Four ball bushes guide a sprung plate up and down on fixed 10 mm posts. I need the holder that keeps each bush square to the plate. Heights are from the plate's underside.

The bush is 19 mm outside and 55 mm long. It passes through a 19.5 mm hole in the plate, and its top must stand at +27, where it also serves as the upper stop and gets pushed down. The plate has four 4.5 mm holes on a 32 mm circle round the post, open from above. A fixed disc lies at −40. The plate's downward travel must end on it after 10 mm, and the disc is solid for 16 mm round the post.

Uneven load on the plate puts a tilting moment of about 4 N m on each bush. Indoor use; 80 a year, four to a robot.

Squareness decides the process. The flange's face and the bush's seat are turned in one chucking from 6061 bar, so the bush stands true to whatever the flange bolts against.

The bush's top at +27 puts its foot at −28, so the seat is 28 mm deep, about half the bush. It is bored 19.02 mm for a slide fit with retaining compound. A 2 mm lip with a 14 mm bore takes the push from the upper stop and clears the post by 2 mm.

The sleeve ends at −30, which gives the 10 mm of travel, and its 25 mm end lands wholly on solid disc. The wall is 3 mm. The flange is 40 mm across and 8 mm thick, tapped M4 four times. Against 4 N m, screw pairs 22.6 mm apart carry about 180 N between two screws.

CAD program (build123d, mm):

```python
"""Guide sleeve. Holds a ball bush square under the plate, whose underside is z = 70; the fixed disc's top is z = 30."""

from build123d import *

LEAD_IN = 0.5
SLIDE_FIT = 0.02
CASTOR_H = 70  # height of the plate's underside, where the flange bolts on
PLATE_T = 5
CHASSIS_Z = 25
FLOOR_Z = CHASSIS_Z + PLATE_T
TRAVEL = (-10, 10)  # the plate's travel down and up from the place drawn
BALL_BUSH = (19, 55)
SLEEVE_D, SLEEVE_FLANGE, SLEEVE_LIP, SLEEVE_PCD = 25, (40, 8), (14, 2), 32
CUT = Mode.SUBTRACT


def rod(d, z0, z1, mode=Mode.ADD):
    with Locations((0, 0, (z0 + z1) / 2)):
        return Cylinder(d / 2, abs(z1 - z0), mode=mode)


def ring_of(pcd, count, start=0):
    return [Rot(0, 0, start + 360 * k / count) * Pos(pcd / 2, 0) for k in range(count)]


def stepped(steps, inward):
    """The radius and height of each corner of (diameter, from, to) steps, with a lead-in at both ends."""
    points = [(d / 2, z) for d, z0, z1 in steps for z in (z0, z1)]
    (r0, z0), (r1, z1) = points[0], points[-1]
    return [(r0 - inward, z0), (r0, z0 + abs(inward)), *points[1:-1], (r1, z1 - abs(inward)), (r1 - inward, z1)]


def half_section(outside, inside=None, edge=LEAD_IN):
    """The section of a turned piece, to revolve about Z."""
    bore = stepped(inside, -edge) if inside else [(0, outside[0][1]), (0, outside[-1][2])]
    with BuildSketch(Plane.XZ) as section:
        Polygon(*stepped(outside, edge), *bore[::-1], align=None)
    return section.sketch


SLEEVE_HOLES = ring_of(SLEEVE_PCD, 4, 45)
SLEEVE_Z, SLEEVE_FLANGE_Z = FLOOR_Z - TRAVEL[0], CASTOR_H - SLEEVE_FLANGE[1]
BALL_BUSH_Z = SLEEVE_Z + SLEEVE_LIP[1]
SLEEVE_STEPS = ([(SLEEVE_D, SLEEVE_Z, SLEEVE_FLANGE_Z), (SLEEVE_FLANGE[0], SLEEVE_FLANGE_Z, CASTOR_H)],
                [(SLEEVE_LIP[0], SLEEVE_Z, BALL_BUSH_Z), (BALL_BUSH[0] + SLIDE_FIT, BALL_BUSH_Z, CASTOR_H)])

with BuildPart() as sleeve:
    revolve(half_section(*SLEEVE_STEPS), Axis.Z)
    with Locations(SLEEVE_HOLES):
        rod(4, SLEEVE_FLANGE_Z, CASTOR_H, CUT)

result = sleeve.part
```
